The sweeper's rear face needs a surround for its warning board. x is from the rear axle, y from the centreline, z from the road.

The side panels end at y ±472 with their skins at x 568, and the roof's lip is at z 1064; keep 3 mm seams. The board is a separate plastic piece. Its raised middle reaches y ±392 and z 930, with 75 mm corners, and is open at the bottom, where the hopper's gate swings out. Your part and the board both end at z 312. The board's 14 mm border is bonded to the back of your part at x 524. Two bonded collars, 15 mm high with 30 mm feet, meet a frame rail at x 509, y ±300, z 975. A camera with an 8 mm spigot and a 22 mm head looks out at z 1048. The part lives in sun, rain and salt and carries little more than the board. 200 a year, tool under €5,000.

A part almost a metre wide at 200 a year, with a cheap tool, points to vacuum forming over a single-sided mould. I use 4 mm ASA for its resistance to sunlight.

The rim lies at x 566, close to flush with the side panels. Inside it the sheet steps in 38 mm to a floor at x 528, so its back is at x 524, where the board's border and the collars need it. The step's walls slope 46°, which releases from the tool and keeps the sheet from thinning as it would on a steep wall. It also stiffens a part that is mostly opening.

The opening is routed 2 mm larger than the board all round and runs out at the lower edge for the gate. The floor stays 68 mm high above it, enough for the collars' feet. An 8.5 mm hole takes the camera, whose head overhangs the rim, as the flat there is only about 16 mm high.

The model, in CadQuery:

```python
"""Tail panel."""

from math import cos, radians, sin
import cadquery as cq

HALF = 575  # half the body's width
WALL = 4
GAP = 3
RIM_R = 9
SHOULDER_Y = 472  # the side panels reach in to here
LIP_Z, TAIL_X, RECESS_X, RECESS_Y, RECESS_TOP, TAIL_BOTTOM = 1064, 566, 528, 414, 1000, 312
BOARD_Y = 392
BOARD_TOP = 930
BOARD_R = 75


def dent(inset, draft=46, r=6):
    """What a recess takes away: a drafted hollow with a radius r round its floor."""
    depth = TAIL_X - RECESS_X + 6
    spread = (r + inset + (depth - r) * sin(radians(draft))) / cos(radians(draft))
    bottom = TAIL_BOTTOM - 150
    mouth = cq.Plane(
        origin=(TAIL_X + 6, 0, (bottom + RECESS_TOP) / 2), xDir=(0, 1, 0), normal=(-1, 0, 0)
    )
    return (
        cq.Workplane(mouth)
        .sketch()
        .rect(2 * (RECESS_Y + spread), RECESS_TOP - bottom + 2 * spread)
        .vertices()
        .fillet(60 + spread)
        .finalize()
        .extrude(depth + inset, taper=draft)
        .faces("<X")
        .edges()
        .fillet(r + inset)
    )


def tail_form(inset):
    bottom = TAIL_BOTTOM - 250
    form = (
        cq.Workplane(origin=(RECESS_X - 30, 0, bottom))
        .box(TAIL_X - RECESS_X + 30 - inset, 2 * HALF, LIP_Z + 100 - bottom, centered=(False, True, False))
        .cut(dent(inset))
    )
    rim = form.faces(">X").val().innerWires()[0].Edges()
    return form.newObject(rim).fillet(RIM_R - inset)


# The wall of the form, trimmed to an outline as seen along the pull.
panel = (
    cq.Workplane(origin=(RECESS_X - 20, 0, TAIL_BOTTOM))
    .box(100, 2 * (SHOULDER_Y - GAP), LIP_Z - GAP - TAIL_BOTTOM, centered=(False, True, False))
    .intersect(tail_form(0))
    .cut(tail_form(WALL))
)

board = (
    cq.Workplane(origin=(RECESS_X - 20, 0, TAIL_BOTTOM - 100))
    .box(100, 2 * (BOARD_Y + 2), BOARD_TOP + 2 - (TAIL_BOTTOM - 100), centered=(False, True, False))
    .edges("|X and >Z")
    .fillet(BOARD_R + 2)
)
screw_hole = cq.Workplane("YZ", origin=(RECESS_X, 0, LIP_Z - 16)).circle(8.5 / 2).extrude(100)

result = panel.cut(board).cut(screw_hole)
```
